One wall of a tracked washing robot's watertight body; 200 a year, used outdoors. Datum: x from mid-track, z up from the glass, in mm.
- Closes a folded 5052 pan: floor z 62, rim z 190, ends x −374 and 326 at the rim.
- Track drive: 81.9 barrel at (−220, 118), its O-ring 2 to 6 behind the outer face; six M5 on 96. Belt pull 590 N, 56 outside.
- Idler guide: M5 at x 187 and 273, z 85 and 151.
- Wheel brackets: M6 at x ±99 and ±129, z 134.
- Cover: M6 at x 0 and ±215, z 183.
- Brush arms: pivots M10 at (±355, 129), stops M8 at (±396, 77). A depth screw stands at x 403, z 104.
- Sensors: M16 × 1.5 sockets at (±310, 135); shelves M5 at x ±310, z 71 and 87.
- Inner leg: M5 screws at (60, 122), (48, 80), (72, 80).

Nearly everything outside the body hangs on this wall, so I make it one thick plate and let it carry the threads itself. At 8 mm the drive's O-ring, which ends 6 mm in, still lies wholly inside the bore, and an M10 pivot gets five turns of thread.

The pan is 5052, so the plate is too: it welds well and stands the weather. A laser cuts the outline. It includes ears out to x = ±415 for the brush pivots and stops, which saves separate brackets. Each ear has a ledge at z 104, and the depth screw stands on the plate's edge there.

The 82 mm bore and the threads are machined from outside after welding, since weld heat would pull them out of place. A 1 mm chamfer leads the O-ring in. The leg's three 5.5 mm holes are drilled before welding, because they locate the leg for it. The screws pass the wall with clearance, and sealant in the leg's threads doesn't close the gap between leg and wall, so each of the three heads gets a 1 mm bonded M5 seal under it. For welding the screws go in bare, since the heat would burn the rubber; afterwards they come out and go back with their seals. An M5 × 12 screw then still has 12 − 8 − 1 = 3 mm of thread in the leg, which is enough, as the welds carry the load.

The model, in build123d:

```python
"""Right side plate, drawn flat: x is the brief's x, and y its z. The outer face lies on z = 0, the inner one on z = 8."""

import math
from build123d import *

CLEAR = {3: 3.4, 4: 4.5, 5: 5.5, 6: 6.6, 8: 9, 10: 11}  # clearance holes
WALL_T = 8
FLOOR_Z = 62
RIM_Z = 190
TUB_X, NOSE_X = 326, 374
EAR_X, EAR_Z, LEDGE_Z = 415, 150, 104  # the ears carry the brush arms; the depth screw stands on the ledge
LEG_SCREWS = [(0, 122), (-12, 80), (12, 80)]
SHELF_X = 310
SHELF_SCREWS = (71, 87)
PORT_D = 16
PORT_HIGH = 135
COVER_SCREWS = [(x, 183) for x in (-215, 0, 215)]
PULLEY_X = 220
PULLEY_Z = 118
CARRIER_TOP = 76
POST_X = 114
POST_L = 68
BRACKET_T = 8
BRACKET_SCREW = (15, 18)
BRACKET_Z = CARRIER_TOP + POST_L + BRACKET_T
BARREL_D = 82
FLANGE_PCD = 96
GUIDE_SCREWS = [(x, y) for x in (-53, 33) for y in (-33, 33)]
PIVOT_X = 355
PIVOT_Z = 129
STOP_R = 66
STOP_ANGLE = -52
MAST_X = 60
UP = (Align.CENTER, Align.CENTER, Align.MIN)


def polar(radius, angle, about=(0, 0)):
    return about[0] + radius * math.cos(math.radians(angle)), about[1] + radius * math.sin(math.radians(angle))


def circle_of(diameter, count, start=0, about=(0, 0)):
    return [polar(diameter / 2, start + k * 360 / count, about) for k in range(count)]


def step(d, z0, z1, mode=Mode.ADD):
    """A round step about the z axis of each current location."""
    with Locations((0, 0, min(z0, z1))):
        Cylinder(d / 2, abs(z1 - z0), align=UP, mode=mode)


def bore(d, z0, z1):
    step(d, z0, z1, Mode.SUBTRACT)


def holes(d, places, z0, z1):
    with Locations(*places):
        bore(d, z0, z1)


STOP_AT = polar(STOP_R, STOP_ANGLE, (PIVOT_X, PIVOT_Z))
FLANGE_SCREWS, PORT_HOLES = circle_of(FLANGE_PCD, 6), [(end * SHELF_X, PORT_HIGH) for end in (-1, 1)]
LEG_HOLES = [(MAST_X + x, z) for x, z in LEG_SCREWS]
BRACKET_SCREWS = [(x + dx, BRACKET_Z - BRACKET_SCREW[1]) for x in (-POST_X, POST_X) for dx in (-BRACKET_SCREW[0], BRACKET_SCREW[0])]


def side_plate_threads(way):
    """The tapped holes by size; way is 1 where the drive lies at the rear. All screws go in with thread sealant."""
    track = [(PULLEY_X + x, PULLEY_Z + y) for x, y in FLANGE_SCREWS] + [(x - PULLEY_X, PULLEY_Z + y) for x, y in GUIDE_SCREWS]
    shelves = [(end * SHELF_X, z) for end in (-1, 1) for z in SHELF_SCREWS]
    return {5: [(way * x, y) for x, y in track] + shelves, 6: BRACKET_SCREWS + COVER_SCREWS,
            8: [(end * STOP_AT[0], STOP_AT[1]) for end in (-1, 1)], 10: [(end * PIVOT_X, PIVOT_Z) for end in (-1, 1)]}


way = -1

with BuildPart() as plate:
    with BuildSketch() as outline:
        Polygon((-EAR_X, FLOOR_Z), (EAR_X, FLOOR_Z), (EAR_X, LEDGE_Z), (NOSE_X, LEDGE_Z), (NOSE_X, EAR_Z), (TUB_X, EAR_Z), (TUB_X, RIM_Z),
                (-NOSE_X, RIM_Z), (-NOSE_X, LEDGE_Z), (-EAR_X, LEDGE_Z), align=None)
        fillet([v for v in outline.vertices() if not (abs(v.Y - RIM_Z) < 1 and abs(v.X) > TUB_X - 1)], 5)
    extrude(amount=WALL_T)
    holes(BARREL_D, [(way * PULLEY_X, PULLEY_Z)], 0, WALL_T)
    chamfer(plate.edges().filter_by(GeomType.CIRCLE).group_by(SortBy.RADIUS)[-1].sort_by(Axis.Z)[way > 0], 1)  # outside, for the O-ring
    for size, places in side_plate_threads(way).items():
        holes(size, places, 0, WALL_T)
    holes(PORT_D, PORT_HOLES, 0, WALL_T)
    holes(CLEAR[5], LEG_HOLES, 0, WALL_T)  # a bonded seal under each head keeps the water out

result = plate.part
```
